Two of these hold a mortar pump together, so 600 a year. Each pulls an outlet flange toward a fixed suction flange, with the rubber-lined stator squeezed between them. Take the front face of the suction flange's boss as zero. The boss is tapped M20 right through its 50 mm length. The rod goes into it with thread locker, so that it stays put when the nut is turned. The outlet flange is 10 mm thick with a 22 mm hole, and its far face lies at 616 mm. An M20 lock nut 24 mm tall goes on there. Mortar at 30 bar pushes the flanges apart with 22 kN, shared by the pair. The stator is a wear part: site crews undo the nuts in the wet, often with mortar about, and need some thread left for drawing the flange up.

Each rod carries 11 kN. Over the 245 mm² of an M20 thread that is 45 MPa, which leaves plenty for tightening. I use 20 mm C45 bar, harder than mild steel, because the threads are undone at every stator change, and zinc plate it against the wet.

The length adds up from the neighbours: 28 mm screwed into the boss, 616 mm to the flange's far face, and 31 mm for the 24 mm nut and a little over, so 675 mm.

The boss end has 32 mm of thread, 4 mm more than it needs. The nut end has 50 mm, which starts 9 mm behind the flange, so the nut can draw the flange up without running out of thread. Both ends have a 1 mm chamfer to start them. The middle stays plain bar, so the only work is cutting off and threading.

CAD program (CadQuery, mm):

```python
"""Tie rod. z = 0 is its end inside the boss, 28 mm behind the boss's front face; z points to the outlet flange."""

import cadquery as cq

ROD_D = 20
ROD_L = 675

result = cq.Workplane("XY").circle(ROD_D / 2).extrude(ROD_L).faces("<Z or >Z").chamfer(1)
```
